Lower half of a window cleaning robot's water tank, holding at least 110 ml below its lid. 60,000 a year.

Datum: robot centre, x right, y rearward, z off the glass; mm.

- Room: x -105 to 68, y -110 to -63.5, above a deck at z 12.2.
- Keep clear of a post 9.5 across at (0, -102), webbed to the front wall, and a cup 13 across at (-74, -102.5).
- Keep clear too of the spray bar's hose, 4 across, which comes down at (-2, -92.3) onto a barb that stands up through a 9 mm hole in the deck, and of a sensor housing in the left front corner, which reaches to x -89 and y -99.
- Chassis bosses with 1.75 pilots end at z 18, at (-98, -83) and (59, -90).
- An ABS lid meets it at z 43, with a tongue 1.5 deep inside the wall.
- The pump's hose, 2.5 x 4, arrives from the right at y -72, z 18. A like hose inside leads to a loose pickup.
- A level sensor, 20 x 12, sits flat on the rear wall at x 25, z 24.

The robot works in every attitude on upright glass, so only the pickup's hose may feed the outlet. Water with mild cleaner.

ABS matches the lid, so the two can be welded, and a ridge 0.3 mm high round the rim melts to close the seam. The walls are about 1.6 mm thick.

The outline is 149 x 40 mm. It has a notch 22 mm wide round the post and the spray bar's hose, and a step at the left front that passes the cup by 0.7 mm. About 45 cm² over 28 mm of depth holds some 125 ml.

The outlet is a 3.6 mm barb on the right wall. Its bore runs on through a block on the floor and turns up into a second barb inside, for the pickup's hose. So the pump draws only what the pickup finds. A side pin forms the long bore, and the main core forms the riser.

The mould parts at z 18, where two ears reach out to the bosses. Three feet, 1 mm high, rest on the deck near the rear edge. The rear wall has two shallow sunk panels and stays plain between them for the sensor.

The part in CadQuery (millimetres):

```python
"""Tank."""

import math
import cadquery as cq

DRAFT = 1
LEAST_DRAFT = 0.6
DIRECTOR, DIRECTOR_W = 0.3, 0.5  # height and foot of the ridge that melts in an ultrasonic weld
SMALL_CLEAR = 2.5
WALL = 2.2
DECK_LOW = 10
DECK = DECK_LOW + WALL
BARB = 3.6
BARB_BORE = 1.5
TANK_LEFT, TANK_RIGHT, TANK_FRONT, TANK_REAR = -94, 55, -106, -66
TANK_STEP_X, TANK_STEP_Y, NOTCH, NOTCH_Y = -66, -95.3, 11, -85
TANK_LOW = 13.2
TANK_WAIST = 18
TANK_SEAM = 43
TANK_WALL = 1.6
TANK_EARS, TANK_FEET = [(-98, -83), (59, -90)], [(19.5, -70), (31, -70), (-50, -70)]
OUTLET_Y, OUTLET_L = -72, 7
RISER, RISER_TOP = (48.5, OUTLET_Y), 26  # the barb inside the tank
TANK_PANELS = [(-46, 13), (37, 50)]


def rect(x0, x1, y0, y1, r=0):
    return [(x0, y0, r), (x1, y0, r), (x1, y1, r), (x0, y1, r)]


def outline(corners, inset=0, z=0):
    """A closed outline through corners (x, y, radius), drawn in by inset."""
    points = [cq.Vector(x, y, z) for x, y, _ in corners]
    sense = math.copysign(1, sum(a.cross(b).z for a, b in zip(points, points[1:] + points[:1])))
    bends = []
    for k, (point, (_, _, r)) in enumerate(zip(points, corners)):
        come, go = (point - points[k - 1]).normalized(), (points[(k + 1) % len(points)] - point).normalized()
        corner = point + cq.Vector(-come.y - go.y, come.x + go.x, 0) * (sense * inset / (1 + come.dot(go)))
        turn = math.atan2(come.cross(go).z, come.dot(go))
        r = max(r - inset * sense * math.copysign(1, turn), 0.2) if r else 0
        reach = r * math.tan(abs(turn) / 2)
        middle = corner + (go - come).normalized() * (r / math.cos(turn / 2) - r)
        bends.append((corner - come * reach, middle, corner + go * reach, r))
    edges = []
    for (start, middle, end, r), following in zip(bends, bends[1:] + bends[:1]):
        if r:
            edges.append(cq.Edge.makeThreePointArc(start, middle, end))
        if (following[0] - end).Length > 1e-6:
            edges.append(cq.Edge.makeLine(end, following[0]))
    return cq.Wire.assembleEdges(edges)


def lean(height, draft):
    return abs(height) * math.tan(math.radians(draft))


def prism(corners, z0, z1, draft=DRAFT, inset=0):
    """An outline extruded from z0 to z1. It narrows toward z1 by the draft."""
    wires = [outline(corners, inset, z0), outline(corners, inset + lean(z1 - z0, 1) * 0 + math.copysign(lean(z1 - z0, abs(draft)), draft), z1)]
    return cq.Workplane(obj=cq.Solid.makeLoft(wires, True))


def post(x, y, d, z0, z1, draft=LEAST_DRAFT):
    """A boss, pin or cored hole from its root z0 to its tip z1, where it is d across."""
    return cq.Solid.makeCone(d / 2 + lean(z1 - z0, draft), d / 2, abs(z1 - z0), cq.Vector(x, y, z0), cq.Vector(0, 0, z1 - z0))


def director(corners, inset, z, way=1):
    """An energy director along an outline, on a face at z."""
    def flank(side):
        foot = outline(corners, inset + side * DIRECTOR_W / 2, z)
        return cq.Workplane(obj=cq.Solid.makeLoft([foot, outline(corners, inset + side * DIRECTOR_W / 10, z + way * DIRECTOR)], True))

    return flank(-1).cut(flank(1))


TANK = [(TANK_RIGHT, TANK_FRONT, 4), (TANK_RIGHT, TANK_REAR, 4), (TANK_LEFT, TANK_REAR, 5), (TANK_LEFT, TANK_STEP_Y, 7), (TANK_STEP_X, TANK_STEP_Y, 3),
        (TANK_STEP_X, TANK_FRONT, 4), (-NOTCH, TANK_FRONT, 4), (-NOTCH, NOTCH_Y, 9), (NOTCH, NOTCH_Y, 9), (NOTCH, TANK_FRONT, 4)]


def outlet_pin():
    """The outlet's drafted bore, which passes under the riser's."""
    long = TANK_RIGHT + OUTLET_L - RISER[0] + 1
    r = BARB_BORE / 2 + 0.1
    return cq.Solid.makeCone(r, r - lean(long, LEAST_DRAFT), long, cq.Vector(TANK_RIGHT + OUTLET_L, OUTLET_Y, TANK_WAIST), cq.Vector(-1, 0, 0))


tank = prism(TANK, TANK_WAIST, TANK_SEAM, LEAST_DRAFT).union(prism(TANK, TANK_WAIST, TANK_LOW, 2))
for x, y in TANK_EARS:
    tank = tank.union(cq.Workplane(origin=(x - math.copysign(4, x), y, TANK_WAIST)).slot2D(8 + 7, 7).extrude(2))
tank = tank.union(cq.Workplane("YZ", origin=(TANK_RIGHT - 2, OUTLET_Y, TANK_WAIST)).circle(BARB / 2).extrude(OUTLET_L + 2))

hollow = prism(TANK, TANK_SEAM, TANK_LOW + TANK_WALL, LEAST_DRAFT, TANK_WALL)
tank = tank.cut(hollow.faces("<Z").edges().fillet(TANK_WALL / 2))

tank = (
    tank.union(prism(rect(RISER[0] - 2.2, TANK_RIGHT - 1, OUTLET_Y - 2.1, OUTLET_Y + 2.1), TANK_LOW + TANK_WALL, TANK_WAIST + 2))
    .union(post(*RISER, BARB, TANK_WAIST + 2, RISER_TOP))
    .cut(post(*RISER, BARB_BORE - 0.3, RISER_TOP, TANK_WAIST))
    .cut(outlet_pin())
)
for x0, x1 in TANK_PANELS:  # sunk panels in the rear wall
    tank = tank.cut(prism(rect(x0, x1, TANK_REAR - 0.3, TANK_REAR + 2), TANK_WAIST + 0.5, TANK_SEAM, -LEAST_DRAFT))

tank = (
    tank.union(director(TANK, TANK_WALL - 0.5, TANK_SEAM))
    .cut(cq.Workplane(origin=(0, 0, TANK_WAIST)).pushPoints(TANK_EARS).circle(SMALL_CLEAR / 2).extrude(2))
    .union(cq.Workplane(origin=(0, 0, DECK)).pushPoints(TANK_FEET).slot2D(9, 2.4).extrude(TANK_LOW - DECK))
)

result = tank
```
